- Joins a finger ring to the top of a trumpet's slide tube, so that the player can throw the slide while playing.
- Datum: the tube's crest. The tube is 13.5 mm in diameter with a wall of only 0.375 mm.
- The ring is 24 mm outside and 4.5 mm wide, with its edges rounded by 0.6 mm. Its axis lies 12.9 mm above the datum, square across the tube, so its lowest point is 0.9 mm above the crest.
- Load: 50 N along the tube, applied at the height of the ring's axis.
- Both joints are soft-soldered, the tube's first.
- The finger rubs beside it; sweat and polish.
- One per trumpet, 150 a year.

A ring soldered straight to the tube would touch it at a point and tear the thin wall. The foot spreads the pull over a long seat.

It is milled from C260 brass and tumbled: a plate 3 mm thick, 16 mm along the tube and 8 mm across, with round ends. Underneath it is hollowed to the tube, and on top to the ring, each with 0.05 mm for solder. Between the two seats 0.8 mm is left at the middle.

The 50 N acts 12.9 mm above the tube, so the lower joint sees 645 Nmm. Over the 16 × 8 mm outline that is 645 / 254 = 2.5 MPa. The ring's seat is about 9.8 mm long and the ring 3.3 mm wide between its rounded edges, which gives 600 / 53 = 11 MPa. That joint is the one to pull-test.

The model, in OpenSCAD:

```openscad
// Ring foot.

$fn = 96;

SLEEVE_D = 13.5;
GAP = 0.05;
FINGER_RING_D = 24;
LEAF_W = 8;
HOLLOW = 1.1;  // the foot's underside lies so far below the tube's crest
RING_FOOT_L = 16;
RING_FOOT_T = 3;
RING_SEAT = 1;
FINGER_RING_Z = RING_FOOT_T - HOLLOW - RING_SEAT + FINGER_RING_D / 2;

// The room for a round of diameter d, and its solder, that crosses the z axis at height z.
module seat(d, z, along = "x") {
    translate([0, 0, z])
        rotate(along == "y" ? [90, 0, 0] : [0, 90, 0])
            cylinder(h = 100, r = d / 2 + GAP, center = true, $fn = 192);
}

module slot(l, w) {
    hull()
        for (x = [-1, 1] * (l - w) / 2)
            translate([x, 0])
                circle(d = w);
}

module foot() {
    difference() {
        translate([0, 0, -HOLLOW])
            linear_extrude(RING_FOOT_T)
                slot(RING_FOOT_L, LEAF_W);
        seat(SLEEVE_D, -SLEEVE_D / 2);
        seat(FINGER_RING_D, FINGER_RING_Z, "y");
    }
}

foot();
```
